This shell closes a toy robot's head from behind and, with the front shell, traps what lies across the seam. From the head's centre, on the seam plane:
- the neck, 14 mm thick, ends in a plate 20 mm wide that reaches 9 mm rearward, 29.0 to 31.8 mm below;
- each ear lens has a 41 mm flange from 45.4 to 46.9 mm outboard and a 36.5 mm disc that shows outside;
- a crown strip, 27.4 mm wide at the seam, has tabs reaching 17 mm sideways and 9 mm rearward, with feet 31.8 mm above.

The front has a lip 1 mm long, set in 1.05 mm, and four 5.5 mm bosses for 2.6 mm screws at ±29 and ±18.5 mm, ending 11 mm ahead of the seam. This shell takes half of a 70 N upward pull and half of a 110 N press on the crown. We need 200,000 a year, glossy.

Everything trapped here is laid in from behind, so each seat is a rib that the mould can draw straight along the closing direction. I use ABS with 2 mm walls, which comes glossy from a polished cavity.

The neck's plate slides into a pocket with 0.16 mm to spare on every side, as both taper rearward by 0.7°. Below it the chin is 3.2 mm thick, because the upward pull hangs there. Ribs of 1.4 mm stand 0.15 mm behind the ear flanges. Two fins of 1.3 mm stop 0.1 mm under the crown's feet. With 55 N on this half, each bears 27.5 N over 1.3 × 9 mm, or 2.4 MPa. Bending governs: each fin stands about 18 mm out from the rear wall, and the middle of its load lies 14 mm from the root. There 27.5 × 14 = 385 N·mm on a section 1.5 mm thick and 7.2 mm high gives 30 MPa. ABS yields at about 40 MPa, so the fins hold a short press, but with little to spare.

Along the seam the wall is rebated to 0.95 mm, 1.2 mm deep, so the front's lip lines up the two skins. Four screw bosses reach 12 mm past the seam. Their ends are counterbored 5.65 mm wide to swallow 1 mm of the front's bosses, and the screw heads sit deep in 5.6 mm wells.

The part in FreeCAD (millimetres):

```python
"""Head back."""

import math
import FreeCAD as App
import Part
from FreeCAD import Vector

FRONT, BACK = -1, 1  # halves parted across y
WALL = 2.0
PLAY = 0.2  # across a moulded running fit
HEAD_Z = 178.5
BIG = dict(clear=2.9, well=5.6, boss=5.5, seat=2)  # in head and torso
SPIGOT = 1.0  # how far a boss enters its mate
LIP, REBATE_WALL = 1.0, 0.95  # along the seams of head and torso
BARREL = [(0, 36.2, 37, 2.35), (10, 35.7, 36.6, 2.35), (20, 34, 34.8, 2.3), (28, 31.4, 32, 2.2), (37.6, 27.6, 27.8, 2.05)]
BROW = [(0, 37, 38.3, 2.35), (7, 36.6, 38, 2.35), (14, 35.2, 37.4, 2.3), (22, 32.4, 35.2, 2.25), (31, 28.2, 31.6, 2.15)]
BROW_RISE = 3.2
BROW_LINE = [(21.5, 11, 13), (27, 31, 10), (27, 48)]
HEAD_END_X, HEAD_END_R, HEAD_END_EDGE = 49.2, 26.6, 4
HEAD_RING_X, HEAD_RING_R = (36.6, 39.4), 27.5
CHIN_Z = -35.2
CROWN_LINE = [(13.8, 25.8, 11), (13.8, 48)]
EAR_D = 36.5
EAR_FLANGE_X = (45.4, 46.9)
HEAD_SCREWS = [(x, z) for x in (-29, 29) for z in (-18.5, 18.5)]
NECK_D = 14
NECK_PLATE = (10, 9)
NECK_PLATE_Z = (146.7, 149.5)
HEAD_BOSS_Y = -12


def both(half):
    """A line on the right of the middle, and its mirror image: a closed outline."""
    return [*half, *[(-u, *rest) for u, *rest in reversed(half) if u]]


def flipped(points):
    return [(-u, *rest) for u, *rest in points]


def box(u0, u1, v0, v1, r=0):
    return [(u0, v0, r), (u1, v0, r), (u1, v1, r), (u0, v1, r)]


def outline_edges(points, y, grow=0.0):
    """Lines and arcs through points (x, z, corner radius), grown all round."""
    corners = [Vector(p[0], p[1], 0) for p in points]
    hand = math.copysign(1, sum(a.cross(b).z for a, b in zip(corners, corners[1:] + corners[:1])))
    ends = []
    for k, corner in enumerate(corners):
        come = (corner - corners[k - 1]).normalize()
        go = (corners[(k + 1) % len(corners)] - corner).normalize()
        turn = math.atan2(come.cross(go).z, come.dot(go))
        out = Vector(come.y + go.y, -come.x - go.x, 0).normalize() * hand
        tip = corner + out * (grow / math.cos(turn / 2))
        bulge = math.copysign(1, turn) * hand
        radius = points[k][2] if len(points[k]) > 2 else 0
        if radius:
            radius = max(radius + grow * bulge, 0.1)
            reach = radius * abs(math.tan(turn / 2))
            ends.append([tip - come * reach, tip - out * (bulge * radius * (1 / math.cos(turn / 2) - 1)), tip + go * reach])
        else:
            ends.append([tip])
    ends = [[Vector(p.x, y, p.y) for p in end] for end in ends]
    edges = []
    for end, following in zip(ends, ends[1:] + ends[:1]):
        if len(end) == 3:
            edges.append(Part.Arc(*end).toShape())
        edges.append(Part.LineSegment(end[-1], following[0]).toShape())
    return edges


def outline(points, y, grow=0.0):
    return Part.Wire(outline_edges(points, y, grow))


def prism(points, root, tip, draft=0.7, at=None, grow=0.0):
    """The outline drawn along y from root to tip, narrowing by the draft; it has its size at the tip, or at 'at'."""
    slope = math.tan(math.radians(draft)) * math.copysign(1, tip - root)
    size_at = tip if at is None else at
    return Part.makeLoft([outline(points, y, grow + slope * (size_at - y)) for y in (root, tip)], True, True)


def post(centre, d, root, tip, draft=0.7):
    """A round boss or pin along y from root to tip, narrowing by the draft; d across at the tip."""
    base, way, height = Vector(centre[0], root, centre[1]), Vector(0, math.copysign(1, tip - root), 0), abs(tip - root)
    if not draft:
        return Part.makeCylinder(d / 2, height, base, way)
    return Part.makeCone(d / 2 + math.tan(math.radians(draft)) * height, d / 2, height, base, way)


def turned(profile):
    """A profile of points (radius, place along x, corner radius) turned about x, with its seam at the front."""
    face = Part.Face(outline([(x, r, *rest) for r, x, *rest in profile], 0))
    return face.revolve(Vector(0, 0, 0), Vector(1, 0, 0), 360).rotated(Vector(0, 0, 0), Vector(1, 0, 0), 90)


def beyond(y, side):
    """All that lies on one side of a plane across y."""
    return Part.makeBox(200, 100, 200, Vector(-100, y if side == BACK else y - 100, -100))


def running(steps):
    """The running total of the steps, from 0."""
    run = [0]
    for step in steps:
        run.append(run[-1] + step)
    return run


def count_to(values, limit):
    """How many of the rising values lie at or below the limit."""
    return sum(value <= limit for value in values)


def spline(points):
    curve = Part.BSplineCurve()
    curve.interpolate(Points=points, Parameters=[float(k) for k in range(len(points))])
    return curve.toShape()


def clamped_spline(points, ways):
    """A cubic spline through the points at even steps, with the given derivatives at its two ends."""
    first, last = points[0] + ways[0] * (1 / 3), points[-1] - ways[1] * (1 / 3)
    sums = [p * 12.0 for p in points[1:-1]]
    sums[0] = sums[0] - first * 3.0
    sums[-1] = sums[-1] - last * 3.0
    pivots = [7.0, *[8.0] * (len(sums) - 2), 7.0]
    for k in range(1, len(sums)):
        sums[k] = sums[k] - sums[k - 1] * (2 / pivots[k - 1])
        pivots[k] -= 4 / pivots[k - 1]
    inner = [sums[-1] * (1 / pivots[-1])]
    for total, pivot in zip(sums[-2::-1], pivots[-2::-1]):
        inner = [(total - inner[0] * 2.0) * (1 / pivot), *inner]
    curve = Part.BSplineCurve()
    curve.buildFromPolesMultsKnots(
        [points[0], first, *inner, last, points[-1]],
        [4, *[1] * len(inner), 4],
        [float(k) for k in range(len(points))],
        False,
        3,
    )
    return curve.toShape()


def section(row, past, lean):
    """Half of a section: from u0 over its widest line to u1, each quarter a superellipse. It starts 'past' behind the parting."""
    s, u0, u1, apex, high, n0, n1 = row
    high, fine = high + past, []
    for k in range(241):
        t = k * math.pi / 240
        half, n = (u0 - apex, n0) if k <= 120 else (u1 - apex, n1)
        rise = math.sin(t) ** (2 / n) if 0 < k < 240 else 0
        u = apex + (half - math.copysign(min(lean * high, 0.5 * abs(half)), half) * rise) * abs(math.cos(t)) ** (2 / n)
        fine.append(Vector(s, high * rise - past, u))
    run = running((b - a).Length for a, b in zip(fine, fine[1:]))
    points = [fine[0]]
    for k in range(1, 12):
        length = run[-1] * k / 12
        i = count_to(run, length) - 1
        points.append(fine[i] + (fine[i + 1] - fine[i]) * ((length - run[i]) / (run[i + 1] - run[i])))
    points.append(fine[-1])
    ways = [Vector(0, way, lean).normalize() * (run[-1] / 12) for way in (1, -1)]
    return Part.Wire([clamped_spline(points, ways), Part.LineSegment(fine[-1], fine[0]).toShape()])


def faired(rows, wall, count):
    """Rows at even steps on curves through the given ones, set in by the wall."""
    gap = lambda a, b: math.hypot(b[0] - a[0], max(abs(b[i] - a[i]) for i in (1, 2, 4)))
    steps = [gap(a, b) for a, b in zip(rows, rows[1:])]
    rates = [[(v - u) / h for u, v in zip(a, b)] for a, b, h in zip(rows, rows[1:], steps)]
    slopes = [rates[0], *([2 * p * q / (p + q) if p * q > 0 else 0 for p, q in zip(a, b)] for a, b in zip(rates, rates[1:])), rates[-1]]
    fine = []
    for k, h in enumerate(steps):
        for t in [i / round(h * 6) for i in range(round(h * 6))]:
            fine.append([(1 + 2 * t) * (1 - t) ** 2 * a + t * (1 - t) ** 2 * h * p + t * t * (3 - 2 * t) * b + t * t * (t - 1) * h * q for a, b, p, q in zip(rows[k], rows[k + 1], slopes[k], slopes[k + 1])])
    fine.append(list(rows[-1]))
    if wall:
        stations, inset = [r[0] for r in fine], []
        for r in fine:
            near = [(q, math.sqrt(abs(wall**2 - (q[0] - r[0]) ** 2))) for q in fine[count_to(stations, r[0] - wall):count_to(stations, r[0] + wall)]]
            u0, u1, high = -min(-q[1] - w for q, w in near), min(q[2] - w for q, w in near), min(q[4] - w for q, w in near)
            if stations[0] + wall <= r[0] <= stations[-1] - wall and u1 - u0 > 3 and high > 1.2:
                inset.append([r[0], u0, u1, min(max(r[3], u0 + 1.4), u1 - 1.4), high, *r[5:]])
        fine = inset
    run = running(gap(a, b) for a, b in zip(fine, fine[1:]))
    even = []
    for k in range(count):
        length = run[-1] * k / (count - 1)
        i = min(count_to(run, length), len(run) - 1) - 1
        even.append([a + (b - a) * (length - run[i]) / (run[i + 1] - run[i]) for a, b in zip(fine[i], fine[i + 1])])
    return even


def form(rows, wall=0.0, count=20, past=1.3, draft=1.5):
    """One half of a sculpted body, lofted along x through rows (station, u0, u1, u of the widest line, height, fullness toward u0 and u1).
    It reaches a little past its parting plane, where the piece is cut off last."""
    lean = math.tan(math.radians(draft))
    return Part.makeLoft([section(row, past + 0.15 * wall, lean) for row in faired(rows, wall, count)], True, False, False, 8)


def on_skin(skin, x, z):
    """Where a line along y leaves the skin at the back, and the normal there; None if it passes by."""
    hits = Part.Line(Vector(x, 0, z), Vector(x, 1, z)).intersectCS(skin.Surface)[0]
    if not hits:
        return None
    last = max(hits, key=lambda hit: hit.Y)
    point = Vector(last.X, last.Y, last.Z)
    return point, skin.normalAt(*skin.Surface.parameter(point))


def field(points, low, high, bevel, step=1.6):
    """The outline drawn through a half shell, with a flank that slopes from the body 'low' to the body 'high'.
    With a positive bevel it is wider below, and bounds a raised panel; with a negative one it bounds a sunk one."""
    rings = []
    counts = [max(round(edge.Length / step), 2) for edge in outline_edges(points, 0)]
    for body, grow, lift, end in ((low, bevel / 2, -0.2, -8), (high, -bevel / 2, 0.2, 48)):
        skin = max(body.Faces, key=lambda face: face.Area)
        flat, draped = [], []
        for edge, count in zip(outline_edges(points, 0, grow), counts):
            start, stop = edge.ParameterRange
            marks = [edge.valueAt(start + (stop - start) * k / count) for k in range(count + 1)]
            hits = [on_skin(skin, p.x, p.z) for p in marks]
            heights = [hit[0].y + lift / max(abs(hit[1].y), 0.3) if hit else lift - 2 for hit in hits]
            flat.append(spline([Vector(p.x, end, p.z) for p in marks]))
            draped.append(spline([Vector(p.x, h, p.z) for p, h in zip(marks, heights)]))
        rings += [Part.Wire(flat), Part.Wire(draped)] if end < 0 else [Part.Wire(draped), Part.Wire(flat)]
    return Part.makeLoft(rings, True, True)


def end_to_end(rows):
    return [*flipped(reversed(rows[1:])), *rows]


def brow(wall):
    return form([(x, BROW_RISE - r, BROW_RISE + r, BROW_RISE, depth, n, n) for x, r, depth, n in end_to_end(BROW)], wall, 11, past=1.7)


def head_form(wall):
    rows = [*BARREL[:-1], (BARREL[-1][0] + wall, BARREL[-1][1] - 0.4 * wall, BARREL[-1][2] - 0.4 * wall, BARREL[-1][3])]
    barrel = form([(x, -r, r, 0, depth, n, n) for x, r, depth, n in end_to_end(rows)], wall, 13)
    brow_body = brow(wall)
    if wall:
        ring = [(0, 30), (HEAD_END_R + 0.4 - wall, 30)]
        cap = [(HEAD_END_R - 0.2 - wall, HEAD_END_X - 0.42 - wall, HEAD_END_EDGE - wall), (0, HEAD_END_X + 1.6 - wall)]
        bound = prism(both(BROW_LINE), -3, 45, at=30, grow=-0.4 - 0.8 * wall)
    else:
        ring = [(0, 30), (HEAD_RING_R + 0.9, 30), (HEAD_RING_R + 0.9, HEAD_RING_X[0]), (HEAD_RING_R, HEAD_RING_X[1], 0.8)]
        cap = [(HEAD_END_R + 0.1, HEAD_RING_X[1] + 0.5), (HEAD_END_R - 0.2, HEAD_END_X - 0.5, HEAD_END_EDGE), (0, HEAD_END_X + 1.6)]
        bound = field(both(BROW_LINE), barrel, brow_body, 1.8)
    end = turned([*ring, *cap])
    chin = prism(box(-80, 80, CHIN_Z + wall, 80), -4, 50, 1, at=0)
    return barrel.fuse([end, mirror_x(end), brow_body.common(bound)]).common(chin)


def mirror_x(shape):
    return shape.mirror(Vector(0, 0, 0), Vector(1, 0, 0))


def well_boss(at, screw, meet, root):
    return post(at, screw["well"] + 2.5, root, meet, 0.6)


def well(at, screw, meet, root):
    """The well for the head, the hole for the shank and the counterbore for the mate's spigot."""
    seat = meet + SPIGOT + screw["seat"]
    return [post(at, screw["well"], root, seat, 0.6), post(at, screw["clear"], seat + 0.5, meet, 0),
            post(at, screw["boss"] + 0.15, meet - 0.5, meet + SPIGOT, 1)]


def rebate():
    return head_form(REBATE_WALL).common(beyond(LIP + 0.2, FRONT)).cut(head_form(WALL + 0.15))


def within(features, body):
    """Bosses, ribs and holes, ended at or inside the wall; behind the parting they stand free."""
    room = body.fuse(beyond(0, FRONT))
    return [feature.common(room) for feature in features]


CROWN_TAB, CROWN_FIN_X = (17, 9), (14.4, 15.7)  # reach and half length of the tabs under the head's shells
CROWN_FOOT_Z = 31.8


def crown_gap():
    return Part.Face(outline(both(CROWN_LINE), -50)).extrude(Vector(0, 100, 0))


def head_ribs():
    """The pocket for the neck's plate, the ribs behind the ears' flanges, and the fins under the crown's tabs."""
    (half, depth), (z0, z1) = NECK_PLATE, (z - HEAD_Z for z in NECK_PLATE_Z)
    pocket = prism(box(-half - 0.05, half + 0.05, z0 - 0.05, z1 + 0.05), -1, 27, at=depth)
    ribs = [prism(box(-half - 1.5, half + 1.5, CHIN_Z - 2, z1 + 1.5), 26, 0).cut(pocket)]
    x, (fin_x0, fin_x1) = EAR_FLANGE_X[0] - 0.15, CROWN_FIN_X
    fin_top = CROWN_FOOT_Z - 0.1
    for hand in (-1, 1):
        ribs.append(prism(box(hand * fin_x0, hand * fin_x1, fin_top - 7, fin_top), 33, 0, 0.6, at=CROWN_TAB[1]))
        ribs += [prism(box(hand * (x - 1.4), hand * x, z * 17, z * 30), 22, 0, 0.6, at=10) for z in (-1, 1)]
    return ribs


def head_notches():
    """Openings across the seam, for the neck and the ears."""
    x0, x1 = EAR_FLANGE_X[1] - 0.6, 56
    neck = Part.makeCylinder((NECK_D + PLAY) / 2, 12, Vector(0, 0, CHIN_Z - 3))
    ears = [Part.makeCylinder((EAR_D + 0.3) / 2, x1 - x0, Vector(x, 0, 0), Vector(1, 0, 0)) for x in (-x1, x0)]
    # the seams of the cylinders lie in front, outside the part
    return [neck.rotated(Vector(0, 0, 0), Vector(0, 0, 1), -90),
            *[ear.rotated(Vector(0, 0, 0), Vector(1, 0, 0), 90) for ear in ears]]


def make_head_back():
    part = head_form(0).common(beyond(0, BACK)).cut(head_form(WALL))
    bosses = [well_boss(at, BIG, HEAD_BOSS_Y, 34) for at in HEAD_SCREWS]
    part = part.fuse(within([*head_ribs(), *bosses], head_form(0.5))).removeSplitter()
    part = part.cut(rebate())
    part = part.cut([crown_gap(), *head_notches(), *[cut for at in HEAD_SCREWS for cut in well(at, BIG, HEAD_BOSS_Y, 36)]])
    return part.removeSplitter()


result = make_head_back()
Part.show(result)
```
